- Last face of a robot arm: it turns with the wrist and carries the gripper.
- Datum: the turning axis and the wrist's output face.
- Wrist side: ring Ø100 with a pilot Ø71.9, 4 mm high. Twelve M4 screws come from the wrist on Ø91 and enter about 8.5 mm. A 5 mm dowel stands on the same circle, midway between two screws.
- Tool side: ISO 9409-1-63-4-M6, that is four M6 on Ø63, a Ø40 centring recess and a 6 mm pin on Ø63.
- An 8 mm air hose and a 4 mm cable pass through the middle.
- Load: 50 kg, 304 mm beyond the tool face, at worst with the tool held level. With the gripper that is about 165 N m.
- Every gram here loads all the other joints.
- IP54 surroundings; 200 a year.

Both faces are round and must share one axis, so this is a turned part, and aluminium 6061-T6 keeps it light at the arm's end.

The wrist side has a Ø72 recess, 5 mm deep, for the pilot. The rim round it is Ø100 and 10 mm thick, so the M4 threads can run right through. Beyond the rim the body drops to Ø86, just inside those threads, which saves weight and still surrounds the tool circle. The standard's outside is Ø80, so a tool must centre in the recess.

Total height is 18 mm. After the recess, 13 mm is left for the M6 threads, over two diameters. With 165 N m in line with two of the tool screws, one of them pulls 165 / (2 x 0.0315) = 2.6 kN.

The Ø40 recess is 6 mm deep, and a Ø30 bore passes the hose and cable. The wrist dowel's hole is 5.2 mm: the pilot centres, the dowel only sets the angle.

The model, in FreeCAD:

```python
"""Tool flange."""

import FreeCAD as App
import Part
from FreeCAD import Vector
import math

LEAD_IN = 0.5
PILOT_H = 4
DOWEL = 5
DOWEL_DEEP = 7
DOWEL_ROOM = DOWEL + 0.2  # a pilot centres, so the dowel beside it only clocks
ring_d, ring_pcd, ring_n, ring_m, pilot_d = 100, 91, 12, 4, 72
dowel_at = 180 / ring_n
TOOL_RIM, TOOL_T, TOOL_D, TOOL_PCD, TOOL_PILOT, TOOL_PIN, TOOL_BORE = 10, 18, 86, 63, 40, 6, 30


def circle_of(count, start=0):
    return [start + 360 * k / count for k in range(count)]


def drill(pcd, angles, d, bottom, depth):
    """Cylinders to cut, standing on z = bottom at the given angles of a pitch circle."""
    r = pcd / 2
    return [Part.makeCylinder(d / 2, depth, Vector(r * math.cos(math.radians(a)), r * math.sin(math.radians(a)), bottom))
            for a in angles]


def chamfered(section):
    """The corners of a half section, given as (diameter, z) or (diameter, z, chamfer), as points on the XZ plane."""
    points, corners = [Vector(c[0] / 2, 0, c[1]) for c in section], []
    for k, c in enumerate(section):
        near = (points[k - 1], points[(k + 1) % len(points)])
        corners += [points[k] + (p - points[k]).normalize() * c[2] for p in near] if len(c) > 2 else [points[k]]
    return corners


def turned(section):
    corners = chamfered(section)
    face = Part.Face(Part.makePolygon(corners + corners[:1]))
    return face.revolve(Vector(0, 0, 0), Vector(0, 0, 1), 360)


tool_flange_section = [
    (TOOL_BORE, -PILOT_H - 1), (pilot_d, -PILOT_H - 1), (pilot_d, 0, LEAD_IN), (ring_d, 0, LEAD_IN), (ring_d, -TOOL_RIM, LEAD_IN), (TOOL_D, -TOOL_RIM),
    (TOOL_D, -TOOL_T, LEAD_IN), (TOOL_PILOT, -TOOL_T, LEAD_IN), (TOOL_PILOT, 6 - TOOL_T), (TOOL_BORE, 6 - TOOL_T)]

flange = turned(tool_flange_section)
holes = drill(ring_pcd, circle_of(ring_n), ring_m, -TOOL_RIM - TOOL_T, TOOL_RIM + TOOL_T)
holes += drill(ring_pcd, [dowel_at], DOWEL_ROOM, -DOWEL_DEEP, DOWEL_DEEP)
holes += drill(TOOL_PCD, circle_of(4, 45), 6, -TOOL_T, TOOL_T)
holes += drill(TOOL_PCD, [0], TOOL_PIN, -TOOL_T, DOWEL_DEEP)

result = flange.cut(holes)
Part.show(result)
```
